Fixed half of a vibratory drive. Sizes run from the magnet's pole faces, the centreline and the housing floor below; the housing is 74 mm wide inside.

- Leaf springs, on both ends: 32 mm wide, middles 20.5 mm up, 81 mm back and 34 mm forward, tops leaning back 6° and 16°. M3 screws 16 mm down the leaf, 18 mm apart. Together they push 87 N.
- Core: 60 × 40 mm, underside 10 mm up, M3 screws 35 mm back, 25 mm either side.
- Coil: 39.5 mm wide, 1 to 30 mm back, reaching down to 0.75 mm.
- Armature: 60 mm wide, 0.7 to 10.7 mm forward, underside 10 mm up, moving 0.6 mm. Screw heads hang 3 mm below it, 9 mm either side.
- Stop pin: 8 mm, 67 mm back.
- Foot screws: M4 from below, 21 mm forward and 56 mm back, 12 mm either side.
- M4 earth and cable-clip screws.

No flux may bypass the gap. 500 yearly.

Everything in the drive is located from this block, so it is milled from 6061 bar. Aluminium carries no flux past the magnet's gap.

- It is 70 mm wide and 10 mm thick, which puts the core at its height. Both ends are milled to the leaves' slants, 6° and 16°, with M3 threads 7.5 mm deep.
- The coil hangs almost to the floor, so a 46 × 44 mm well goes right through. It clears the coil by 2.25 mm each side and also takes the armature's screw heads. The core's outer legs still rest on 8 mm of metal each side.
- The armature's underside is level with the block's top. A groove 14 mm wide and 1.5 mm deep lets it swing free, with 1.4 mm to spare at each end of its travel.
- The stop pin is pressed into a 7.97 mm hole through the full 10 mm.
- The earth and clip screws have M4 threads behind the core.

The part in CadQuery (millimetres):

```python
"""Base. x points forward, with the magnet's pole faces at x = -104; the underside, on the housing floor, is z = 0."""

from math import cos, radians, sin, tan
import cadquery as cq

TAP_DRILL = {2: 1.6, 2.5: 2.05, 3: 2.5, 4: 3.3, 5: 4.2, 6: 5}
RUN_OUT = 2  # drilled hole beyond a blind thread
TABLE_Z = 48  # the placement machine's feeder table
DECK_Z = TABLE_Z + 60
DECK_T = 6
FOOT_T = 10
BODY_T = 3
BODY_Z = TABLE_Z + FOOT_T
FLOOR_Z = BODY_Z + BODY_T
FOOT_SCREWS = [(x, y) for x in (-160, -83) for y in (-12, 12)]
LEANS = (6, 16)  # rear and front
SEATS = (-185, -70)
BLOCK_T = 10
BASE_W = 70
LEAF_HOLES = (32, 18)
LEAF_TAP = 7.5
BASE_TOP = FLOOR_Z + BLOCK_T
CARRIER_Z = DECK_Z - DECK_T - BLOCK_T
LEAF_Z = (BASE_TOP + CARRIER_Z) / 2
AIR_GAP = 0.7
LIMIT = (-171, 0)
LIMIT_SEAT = 7.97
POLE_X = -104
CORE_L = 40
CORE_W = 60
LEG = 10
CORE_HOLES = [(LEG / 2 - CORE_L, side * (CORE_W - LEG) / 2) for side in (-1, 1)]
WELL_X, WELL_L, WELL_W, WELL_R = -114, 46, 44, 5  # the coil dips into the base
GROOVE_W, GROOVE_DEPTH = 14, 1.5  # the armature swings clear of the base
ARMATURE_X = POLE_X + AIR_GAP + LEG / 2
EARTH = (-155, -27)
CLIP = (-176, 30.5)


def tapped(d, depth):
    """A blind thread from z = 0 downward, with its tap drill's hole."""
    core, end = TAP_DRILL[d] / 2, depth + RUN_OUT
    return (
        cq.Workplane("XZ")
        .polyline([(0, 0), (0, -end - 0.6 * core), (core, -end), (core, -depth), (d / 2, -depth), (d / 2, 0)])
        .close()
        .revolve(360, (0, 0, 0), (0, 1, 0))
    )


def seat(side):
    """The plane that a leaf lies on (-1 rear, 1 front): x up the leaf, z outward."""
    lean = radians(LEANS[side > 0])
    return cq.Plane(
        origin=(SEATS[side > 0], 0, LEAF_Z),
        xDir=(-sin(lean), 0, cos(lean)),
        normal=(side * cos(lean), 0, side * sin(lean)),
    )


def spring_block(width, z):
    """A bar at height z, with a slanted, tapped leaf seat at each end; its underside is z = 0."""
    low, high = [[(x + (LEAF_Z - z - h) * tan(radians(lean)), h) for x, lean in zip(SEATS, LEANS)] for h in (0, BLOCK_T)]
    block = cq.Workplane("XZ").polyline([*low, *reversed(high)]).close().extrude(width / 2, both=True)
    thread = tapped(3, LEAF_TAP).val()
    for side in (-1, 1):
        threads = (
            cq.Workplane(seat(side))
            .rarray(*LEAF_HOLES, 2, 2)
            .eachpoint(lambda loc: thread.moved(loc), useLocalCoordinates=True)
        )
        block = block.cut(threads.translate((0, 0, -z)))
    return block


well = (
    cq.Workplane("XY", origin=(WELL_X, 0, 0))
    .box(WELL_L, WELL_W, BLOCK_T, centered=(True, True, False))
    .edges("|Z")
    .fillet(WELL_R)
)
groove = cq.Workplane("XY", origin=(ARMATURE_X, 0, BLOCK_T - GROOVE_DEPTH)).box(
    GROOVE_W, BASE_W, GROOVE_DEPTH, centered=(True, True, False)
)

base = (
    spring_block(BASE_W, FLOOR_Z)
    .cut(well)
    .cut(groove)
    .copyWorkplane(cq.Workplane("XY", origin=(0, 0, BLOCK_T)))
    .pushPoints([LIMIT])
    .hole(LIMIT_SEAT)
    .pushPoints([*FOOT_SCREWS, EARTH, CLIP])
    .hole(4)
    .pushPoints([(POLE_X + x, y) for x, y in CORE_HOLES])
    .hole(3)
)

result = base
```
